Behind a street panel sits the cup from which customers take their goods. Design its right-hand side; 120 a year, exposed to rain and wet hands.

Zero is the panel's outer face, middle and lower edge, with y running inward. The panel's back is at y = 2.5, with M4 studs at x = 151, z = 47 and 267; its edge begins to bend at x = 159. The cup's floor ends at x = 139.5, its underside at z = 15. The back sheet's front face is y = 110.5 and the roof's underside z = 295.5; both reach x = 141. The pickup flap comes to x = 138.6 and hangs on a 6 mm pin at y = 12, z = 202. A shove on the locked flap loads that pin with up to 500 N, down and inward.

Rain, and welding to its neighbours, point to stainless sheet, which needs no coating inside a cup that people scrape with their hands. I use 1.5 mm, laser-cut and bent. The wall fills x = 139.5 to 141, flush with the outer edges of back and roof, and stays 0.9 off the flap.

Two ears, each 30 high, turn outward onto the panel's back and take the studs in 4.5 holes. They end at x = 158.5, just before the panel's bend. Between them the wall's front edge stands at y = 5.5, 3 clear of the panel.

The pin's hole is 6.4. At 500 N the bearing stress is 500 / (6 × 1.5) = 56 MPa, low for this steel. Only 3.3 mm of metal lies in front of the hole, but the load points down and inward, away from that edge.

CAD program (build123d, mm):

```python
"""Right cup wall."""

from build123d import *

SHEET = 1.5
THICK = 2.5
CLEAR = {3: 3.4, 4: 4.5, 5: 5.5, 6: 6.6}  # clearance holes of metric screws
FLAP_ROD = 6
TUNNEL_TOP = 590
SLEEVE_TOP = TUNNEL_TOP - 3 * SHEET
COLUMN_Z = 290
PANEL_W = 328
CUP_HALF, CUP_LOW, CUP_D = 141, 15, 112
CUP_TOP = SLEEVE_TOP - COLUMN_Z
CUP_STUDS = [(x, z) for x in (-151, 151) for z in (47, 267)]
PICKUP_PIVOT = (12, 202)
SUB = Mode.SUBTRACT


def at_x(x):
    """Sketch plane (y, z); it extrudes toward +x."""
    return Plane.YZ.offset(x)


def at_y(y):
    """Sketch plane (x, z); it extrudes toward -y."""
    return Plane.XZ.offset(-y)


def at_z(z):
    """Sketch plane (x, y); it extrudes toward +z."""
    return Plane.XY.offset(z)


def outline(plane, points, radii=None):
    """A polygon; radii rounds its corners, all alike or each by its own."""
    corners = list(zip(points, radii if isinstance(radii, list) else [radii] * len(points)))
    if sum(a[0] * b[1] - b[0] * a[1] for a, b in zip(points, points[1:] + points[:1])) < 0:
        corners.reverse()
    with BuildSketch(plane) as sketch:
        Polygon(*[point for point, _ in corners], align=None)
        for point, radius in corners:
            if radius:
                fillet(sketch.vertices().sort_by_distance((*point, 0))[0], radius)
    return sketch.sketch


def folded(plane, points, t):
    """Section of a bent sheet: one face runs through the points, and the metal lies on its left."""
    ways = [(Vector(b) - Vector(a)).normalized() for a, b in zip(points, points[1:])]
    lefts = [Vector(-way.Y, way.X) for way in ways]
    shifts = [lefts[0], *[(a + b) / (1 + a.dot(b)) for a, b in zip(lefts, lefts[1:])], lefts[-1]]
    other = [(x + t * shift.X, y + t * shift.Y) for (x, y), shift in zip(points, shifts)]
    near = [0, *[2 * t if a.cross(b).Z > 0 else t for a, b in zip(ways, ways[1:])], 0]
    far = [radius and 3 * t - radius for radius in near]
    return outline(plane, points + other[::-1], near + far[::-1])


def rounds(plane, spots, d):
    with BuildSketch(plane) as sketch:
        with Locations(*spots):
            Circle(d / 2)
    return sketch.sketch


def panes(plane, spots, w, h, r=0):
    with BuildSketch(plane) as sketch:
        with Locations(*spots):
            RectangleRounded(w, h, r) if r else Rectangle(w, h)
    return sketch.sketch


def span(plane, x0, x1, y0, y1, r=0):
    return panes(plane, [((x0 + x1) / 2, (y0 + y1) / 2)], abs(x1 - x0), abs(y1 - y0), r)


def pierce(sketch, reach=6):
    """Cuts a sketch through the sheet that it lies on."""
    extrude(sketch, amount=reach, both=True, mode=SUB)


CUP_FRONT = THICK + 2 * SHEET

ear, studs = PANEL_W / 2 - 2 * THICK - 0.5, [(x, z) for x, z in CUP_STUDS if x > 0]
with BuildPart() as wall:
    extrude(span(at_x(CUP_HALF), CUP_FRONT, CUP_D - SHEET, CUP_LOW, CUP_TOP), -SHEET)
    for _, z in studs:
        extrude(folded(at_z(z - 15), [(CUP_HALF - SHEET, 15), (CUP_HALF - SHEET, THICK), (ear, THICK)], SHEET), 30)
    pierce(rounds(at_y(THICK), studs, CLEAR[4]), 2)
    pierce(rounds(at_x(CUP_HALF), [PICKUP_PIVOT], FLAP_ROD + 0.4))

result = wall.part
```
